Please design the front of a robot's chest. It is what customers see first, so its face should be smooth, gently domed and free of screws.

The chest behind ends in a flat rim, 416 wide and 186 high with corner radii of 9. Take the middle of that rim as datum. Within its outline nothing stands forward of it except four printed lugs, at 165 to each side, top and bottom, 16 ahead of the rim. Tapping screws of 2.9 mm go into them from above and below. The lugs' faces will be set to your wall. Round the outline, the collar reaches 33 ahead of the rim, 0.5 above its top; the waist reaches 50 ahead, 1.5 below its bottom; and at each end a shoulder ring reaches 8 ahead, starting 208 from the middle.

The arms sweep past in front, so stay within 60 of the rim. The part bears only hands and its own weight, and comes off for access to the shoulder drives. Indoor use. One per robot, 60 a year.

A shallow tray, open behind, meets this, and vacuum forming gives it a smooth face from one cheap tool. ABS forms and paints well. The tool is raised, and the part is trimmed and drilled afterwards.

The tray follows the rim's outline and starts 0.3 mm in front of it. It is 1 mm narrower than the rim at each end and 0.5 mm lower at the top, 414 by 185.5 mm in all. Its corners are rounded by 13 mm, so up to 2.7 mm of the rim shows there. Its walls lean in by 4° so that it lifts off the tool. The face is domed both ways and stands at most 51 mm ahead of the rim, inside the 60 allowed. Sideways the dome has a radius of about 4.15 m, so it falls back by some 5 mm near the ends. The front edges are rounded by 9 mm, which also keeps the sheet from thinning at a sharp corner.

The wall is 2.4 mm. Four 3.4 mm holes in the top and bottom walls take the screws, so none shows on the face.

A tray as large as the rim would have too little room between the shoulder rings: 0.02 mm at each end by its rear edge, and 0.6 mm at the rings' front. Under the collar it would have only 0.5 mm. Formed sheet and paint vary by more, so it would scrape or jam. The smaller size leaves 1 mm beside the rings and under the collar.

CAD program (FreeCAD, mm):

```python
"""Chest panel. The middle of the chest's rim lies at (0, -100, 1314); the face looks toward -y, and z is up."""

import math
import FreeCAD as App
import Part
from FreeCAD import Vector

SIDES = (-1, 1)
PRINT_GAP = 0.3
CLEARANCE = {2.5: 2.9, 3: 3.4, 4: 4.5, 5: 5.5, 6: 6.6, 8: 9, 12: 13.5}
CHEST_X, CHEST_Z, CHEST_SEAM, CHEST_EDGE = 208, 1221, -100, 9
CHEST_SECTION = ((-130, CHEST_Z), (-151, 1312), (-139, 1400), (-10, 1417), (116, 1418), (126, 1315), (116, CHEST_Z))  # corners and crowns in turn
PANEL_DRAFT, PANEL_T, PANEL_SCREW = 4, 2.4, (165, -116)
END_ROOM, TOP_ROOM = 1, 0.5  # the tray stays so far inside the rim at each end and at the top, clear of the shoulder rings and the collar

PANEL_TOP = CHEST_SECTION[2][1] + 7 - TOP_ROOM
PANEL_CROWN = Vector(0, 4000, 0)


def panel_section(depth, wall):
    """The panel's outline so far in front of its rim."""
    inset = wall + depth * math.tan(math.radians(PANEL_DRAFT))
    radius = CHEST_EDGE + 4 - inset
    y = CHEST_SEAM - depth
    right = CHEST_X - END_ROOM - inset - radius
    low, high = CHEST_Z + inset + radius, PANEL_TOP - inset - radius
    arcs = []
    for x, z, start in ((right, high, 0), (-right, high, 90), (-right, low, 180), (right, low, 270)):
        angles = [math.radians(start + turn) for turn in (0, 45, 90)]
        arcs.append([Vector(x + radius * math.cos(a), y, z + radius * math.sin(a)) for a in angles])
    edges = []
    for arc, following in zip(arcs, arcs[1:] + arcs[:1]):
        edges.append(Part.Arc(*arc).toShape())
        edges.append(Part.LineSegment(arc[2], following[0]).toShape())
    return Part.Wire(edges)


def panel_body(wall, start):
    """A drafted tray whose front is crowned both ways."""
    low, crown, high = CHEST_SECTION[:3]
    bottom = Vector(0, low[0] + 6 + wall, low[1] - 10)
    top = Vector(0, high[0] + 6 + wall, high[1] + 20)
    arc = Part.Arc(bottom, Vector(0, crown[0] + wall, crown[1]), top).toShape()
    back = Part.makePolygon([top, Vector(0, 0, top.z), Vector(0, 0, bottom.z), bottom])
    profile = Part.Face(Part.Wire([arc] + back.Edges))
    front = profile.revolve(PANEL_CROWN, Vector(0, 0, 1), 10).rotated(PANEL_CROWN, Vector(0, 0, 1), -5)

    tray = Part.makeLoft([panel_section(start, wall), panel_section(60, wall)], True, True)
    body = tray.common(front).Solids[0]
    face = min(body.Faces, key=lambda f: f.CenterOfMass.y)
    return body.makeFillet(CHEST_EDGE - wall, face.Edges)


def panel_holes():
    rise = (CHEST_SEAM - PANEL_SCREW[1]) * math.tan(math.radians(PANEL_DRAFT))
    holes = []
    for side in SIDES:
        for z, angle in ((CHEST_Z + rise, 180 - PANEL_DRAFT), (PANEL_TOP - rise, PANEL_DRAFT)):
            out = App.Rotation(Vector(1, 0, 0), angle).multVec(Vector(0, 0, 1))
            inner_end = Vector(side * PANEL_SCREW[0], PANEL_SCREW[1], z) - out * (PANEL_T + 1)
            holes.append(Part.makeCylinder(CLEARANCE[3] / 2, PANEL_T + 3, inner_end, out))
    return holes


part = panel_body(0, PRINT_GAP).cut(panel_body(PANEL_T, -1))
for hole in panel_holes():
    part = part.cut(hole)

result = part
Part.show(result)
```
